Design the end of a prosthetic finger. It does not move on its own; it must meet the thumb in a pinch, and a clinic must be able to change a worn one. A silicone cover slides over it and gives the grip.

Datum: centre of the finger segment's end face, z outward along the segment, y to the back of the hand, in mm. The face is an oval of about 10.9 x 10.6. In it is a round socket, 7.24 across at the mouth, narrowing by 0.6° a side and 6.2 deep. A 1 mm cross pin passes through segment and socket at y 0.2, z -1.9. The finger's return spring, 3.9 in diameter, comes up the socket and hooks on that same pin with up to 7 N. Two 1.5 mm holes in the segment's side, at z -13.5 and -7.5, let in a needle that holds the spring stretched while the pin is out.

The pad presses with up to 23 N. Three go into each hand, 450 a year.

The cover supplies the friction, so the tip can be rigid: glass-filled nylon, moulded.

A tenon 7 mm in diameter and 6 mm long fills the socket with 0.12 mm of play all round and the same 0.6° taper. The cross pin runs through it and is its only lock, so driving out one pin frees the tip. The needle must hold the spring first, or its hook slips back into the segment, where the new tip's pin can't catch it. The spring needs the same place, so the tenon has a slot 4.6 mm wide round the pin. The slot is open to the back, which lets the mould's core draw out along the slant of the tip.

Beyond the seam the tip bends 25° toward the palm, like a relaxed last joint, and runs 13.3 mm to the pad. The pad faces 53° away from the segment's axis, toward the thumb, and is faintly crowned.

A 3.8 mm hollow up the middle leaves side walls of about 3 mm in place of a solid lump that would sink as it cools.

The model, in CadQuery:

```python
"""Fingertip. Origin on the finger's middle joint: the centre of the segment's end face lies at y 3, z 23.5."""

import math
import cadquery as cq

DRAFT = 1
PIN_D = 1
MID_LENGTH = 23.5
MID_AXIS = 3
SPRING_PIN = (3.2, 21.6)
TIP_TENON_D = 7
TIP_TENON_LENGTH = 6
TIP_TENON_DRAFT = 0.6
TIP_SLOT, TIP_SLOT_BACK, TIP_RING, TIP_CORE, TIP_WALL = 4.6, 2, 1.2, 3.8, 2.8  # room for the spring in the tenon, and the hollow above it
TIP_BEND = 25
PAD_TILT = 53
TIP_LENGTH = 13.3
TIP_ROOT_R = 5.35
TIP_R = 4.9
PAD_R = 4.3
PAD_CROWN = 60


def lean(length, degrees=DRAFT):
    return length * math.tan(math.radians(degrees))


def tip_tenon(length):
    """The fingertip's tenon."""
    r = TIP_TENON_D / 2
    return cq.Workplane(obj=cq.Solid.makeCone(
        r - lean(length, TIP_TENON_DRAFT), r, length, cq.Vector(0, MID_AXIS, MID_LENGTH - length), cq.Vector(0, 0, 1)
    ))


def along_tip(reach, tilt=TIP_BEND):
    bend, turn = math.radians(TIP_BEND), math.radians(tilt)
    return cq.Plane(
        origin=(0, MID_AXIS - reach * math.sin(bend), MID_LENGTH + reach * math.cos(bend)),
        xDir=(1, 0, 0),
        normal=(0, -math.sin(turn), math.cos(turn)),
    )


def tip_room(length):
    """The tenon is open to the back below a ring, so that the core draws out along the tip's slant."""
    half, start = TIP_SLOT / 2, 2 * TIP_RING
    radius = half - 0.05
    front, back, end = MID_AXIS - half, MID_AXIS + TIP_SLOT_BACK, MID_AXIS + TIP_TENON_D
    slot = (
        cq.Workplane("XY", origin=(0, 0, MID_LENGTH - TIP_TENON_LENGTH))
        .moveTo(radius - half, front)
        .lineTo(half - radius, front)
        .tangentArcPoint((half, front + radius), relative=False)
        .lineTo(half, back)
        .lineTo(TIP_TENON_D, back)
        .lineTo(TIP_TENON_D, end)
        .lineTo(-TIP_TENON_D, end)
        .lineTo(-TIP_TENON_D, back)
        .lineTo(-half, back)
        .lineTo(-half, front + radius)
        .tangentArcPoint((radius - half, front), relative=False)
        .close()
        .extrude(TIP_TENON_LENGTH - TIP_RING, taper=DRAFT)
    )
    plane, depth = along_tip(-start), start + length - TIP_WALL
    core = cq.Workplane(obj=cq.Solid.makeCone(
        TIP_CORE / 2, TIP_CORE / 2 - lean(depth), depth, plane.origin, plane.zDir
    ))
    return slot.union(core.faces(">Z").edges().fillet(1))


def tip_blank(length):
    """The fixed last joint bends 25 degrees and ends in a round pad. It is rigid, and the digit's cover gives the grip."""
    pad_plane = along_tip(length, PAD_TILT)
    sections = [
        cq.Workplane(plane).ellipse(wide, wide - 0.15).val()
        for plane, wide in (
            (along_tip(0, 0), TIP_ROOT_R),
            (along_tip(0.15 * length, 8), TIP_R + 0.1),
            (along_tip(0.45 * length), TIP_R + 0.05),
            (pad_plane, TIP_R),
        )
    ]
    # the flat pad has a faint crown for its draft
    crown = cq.Workplane(pad_plane).workplane(offset=-PAD_CROWN - 0.01).sphere(PAD_CROWN, direct=cq.Vector(0, 1, 0))
    # the root flares out to the mid segment
    root = cq.Workplane(obj=cq.Solid.makeLoft(sections[:2]))
    return (
        cq.Workplane(obj=cq.Solid.makeLoft(sections[1:]))
        .faces(">Z").edges().chamfer(TIP_R - PAD_R)
        .intersect(crown)
        .union(root)
        .union(tip_tenon(TIP_TENON_LENGTH))
        .faces("<Z").edges().chamfer(0.2)
        .cut(tip_room(length))
    )


pin_hole = cq.Workplane("YZ").center(*SPRING_PIN).circle(PIN_D / 2).extrude(8, both=True)

result = tip_blank(TIP_LENGTH).cut(pin_hole)
```
